Design the disc that mounts a gripper on a robot's tool face. That face, z = 0, has a 31.5 mm H7 recess, four M6 threads on a 50 mm circle, at 45° to the x axis, and a 6 mm dowel hole on the same circle at +x. The gripper's body slips over the disc with a 71 mm bore and rests at z = 10. Its four M4 screws come down on a 64 mm circle, at 55, 125, 235 and 305°, and end at z = 3.

The gripper's motor, 32 mm across, hangs down to z = 4.7. In the middle of the recess a 12 mm plug rises to z = 4.3, and its 2.6 mm lead leaves toward −x and up into the gripper. A collision can twist the joint with 69 N m; the load is 10 kg. We need 3,000 a year.

Two screw patterns, a motor and a plug share 10 mm of height, so this disc is mostly about keeping holes apart. I turn it from 6061 and mill the holes and the channel.

A 3 mm spigot of 31.46 mm centres it in the tool face, and a pressed dowel sets its angle. The M6 heads sink into counterbores 6.5 mm deep, which leaves 3.5 mm under them and lets the body lie flat on top. The M4 threads start 10° beside them and further out, with about 1.3 mm of metal between. The body's screws grip 7 mm of thread. To hold 69 N m by friction of 0.15, each must clamp with 69 / (4 × 0.032 × 0.15) = 3.6 kN.

A 34 mm well, with its floor at z = 4.2, clears the motor by 0.5 mm. The plug stands in a 24 mm bore, and a channel 12 mm wide takes its lead out toward −x.

The part in OpenSCAD (millimetres):

```openscad
// Gripper coupling.

$fn = 192;

CLEARANCE = 6.6;  // M6
LEAD_IN = 0.4;
DOWEL_SEAT = 5.98;  // reamer that makes a 6 mm m6 pin or bush tight
TOOL_RECESS = 31.5;
TOOL_BOLT_R = 25;
COUPLING_R = 35.5;
COUPLING_THICK = 10;
COUPLING_BORE_R = 12;
COUPLING_DOWEL = 5;
CHANNEL = [22, 12, 9];
BODY_FLOOR = 30;
BODY_BOLT_R = 32;
BODY_BOLT_ANGLES = [55, 125, 235, 305];
COUPLING_COUNTERBORE = [10.5, 6.5];
MOTOR_R = 16;
MOTOR_LONG = 25;
MOUNT_Z = BODY_FLOOR - 0.3;  // the motor's upper face, 0.3 below the end of the 56 mm bore that houses it in the gripper's body
eps = 0.01;

well_r = MOTOR_R + 1;  // room for the back of the motor
floor_z = MOUNT_Z - MOTOR_LONG - 0.5;

function xy(p) = [p[0], p[1]];
function toward(a, b, d) = a + (b - a) / norm(b - a) * d;

module around(r, angles) {
    for (angle = angles) rotate([0, 0, angle]) translate([r, 0, 0]) children();
}

// The outline of a turned piece through [r, z] corners; a third number chamfers that corner.
module half_section(corners) {
    n = len(corners);
    polygon([
        for (i = [0 : n - 1])
            let (here = xy(corners[i]),
                 before = xy(corners[(i + n - 1) % n]),
                 after = xy(corners[(i + 1) % n]))
            each len(corners[i]) > 2
                ? [for (p = [before, after]) toward(here, p, corners[i][2])]
                : [here]
    ]);
}

difference() {
    rotate_extrude()
        half_section([
            [COUPLING_BORE_R, -3, LEAD_IN],
            [TOOL_RECESS / 2 - 0.02, -3, LEAD_IN],
            [TOOL_RECESS / 2 - 0.02, 0],
            [COUPLING_R - 0.03, 0, 1.5],
            [COUPLING_R - 0.03, COUPLING_THICK, LEAD_IN],
            [well_r, COUPLING_THICK, LEAD_IN],
            [well_r, floor_z],
            [COUPLING_BORE_R, floor_z]
        ]);

    translate([TOOL_BOLT_R, 0, -eps])
        cylinder(d = DOWEL_SEAT, h = COUPLING_DOWEL + eps);

    around(TOOL_BOLT_R, [45, 135, 225, 315]) {
        translate([0, 0, -eps])
            cylinder(d = CLEARANCE, h = COUPLING_THICK + 2 * eps);
        translate([0, 0, COUPLING_THICK - COUPLING_COUNTERBORE[1]])
            cylinder(d = COUPLING_COUNTERBORE[0], h = COUPLING_COUNTERBORE[1] + eps);
    }

    around(BODY_BOLT_R, BODY_BOLT_ANGLES)
        translate([0, 0, -eps])
            cylinder(r = 2, h = COUPLING_THICK + 2 * eps);

    // channel for the lead
    translate([0, 0, COUPLING_THICK - CHANNEL[2]])
        linear_extrude(CHANNEL[2] + eps)
            hull()
                for (x = [-CHANNEL[0], 0])
                    translate([x, 0]) circle(d = CHANNEL[1]);
}
```
